The seam between a transceiver's cast housing and its lid leaks radio noise. It needs a conductive seal along each side, so 100,000 pieces a year.

The lid has a groove 0.8 mm wide and 0.5 mm deep on each side, one the mirror image of the other. When the lid is screwed down, the housing's flat edge closes the groove, but for a slit of up to 0.1 mm along its inner side. From the middle of the module's front face, x rearward and y sideways, the groove's centre runs through (16, 7.45), (27, 7.45), (29, 8.15) and (60.7, 8.15) mm, with bends of 2 mm radius.

The lid is held by four M1.6 screws near its corners, so the seal must not push it open. Both surfaces are nickel plated. Case temperature is 0 to 70 °C.

The seal has to stand out of the groove, then vanish into it. A round bead of 0.65 mm is squeezed by 0.15 mm, or 23%, enough to take up some unevenness in the castings. Its section is 0.33 mm² and the groove's is 0.40 mm², so the rubber has somewhere to go and the lid still closes metal to metal.

The material is silicone filled with nickel and graphite, which conducts and stays soft over the temperature range.

The bead follows the groove's jog with the same 2 mm bends, so it lies in without being forced. It is pressed in a mould that parts along its middle. Because the section is round, the same piece turned over fits the mirrored groove, and one mould serves both sides.

The model, in OpenSCAD:

```openscad
// Gasket. A bead of conductive silicone for one side seam; turned over, it fits the other.

$fn = 96;

GASKET_D = 0.65;
GASKET_PATH = [[16, 7.45], [27, 7.45], [29, 8.15], [60.7, 8.15]];  // from screw to screw
BEND_R = 2;
BEND_STEPS = 12;

// Points of the centre line, each with its heading: [x, y, angle]
function gasket_path() =
    let (
        rise = GASKET_PATH[2] - GASKET_PATH[1],
        slope = atan2(rise.y, rise.x),
        setback = BEND_R * tan(slope / 2),
        c1 = GASKET_PATH[1] + [-setback, BEND_R],
        c2 = GASKET_PATH[2] + [setback, -BEND_R]
    )
    [
        [GASKET_PATH[0].x, GASKET_PATH[0].y, 0],
        for (i = [0 : BEND_STEPS])
            let (a = slope * i / BEND_STEPS)
            [c1.x + BEND_R * sin(a), c1.y - BEND_R * cos(a), a],
        for (i = [0 : BEND_STEPS])
            let (a = slope * (1 - i / BEND_STEPS))
            [c2.x - BEND_R * sin(a), c2.y + BEND_R * cos(a), a],
        [GASKET_PATH[3].x, GASKET_PATH[3].y, 0]
    ];

// Round bead of diameter d along a path in the XY plane
module bead(path, d) {
    n = $fn;
    last = len(path) - 1;

    points = [
        for (p = path, j = [0 : n - 1])
            let (u = 360 * j / n, side = d / 2 * cos(u))
            [p[0] - side * sin(p[2]), p[1] + side * cos(p[2]), d / 2 * sin(u)]
    ];
    faces = [
        [for (j = [0 : n - 1]) j],
        for (i = [0 : last - 1], j = [0 : n - 1])
            let (k = (j + 1) % n)
            [i * n + j, (i + 1) * n + j, (i + 1) * n + k, i * n + k],
        [for (j = [n - 1 : -1 : 0]) last * n + j]
    ];

    polyhedron(points = points, faces = faces, convexity = 4);
}

module gasket() {
    bead(gasket_path(), GASKET_D);
}

gasket();
```
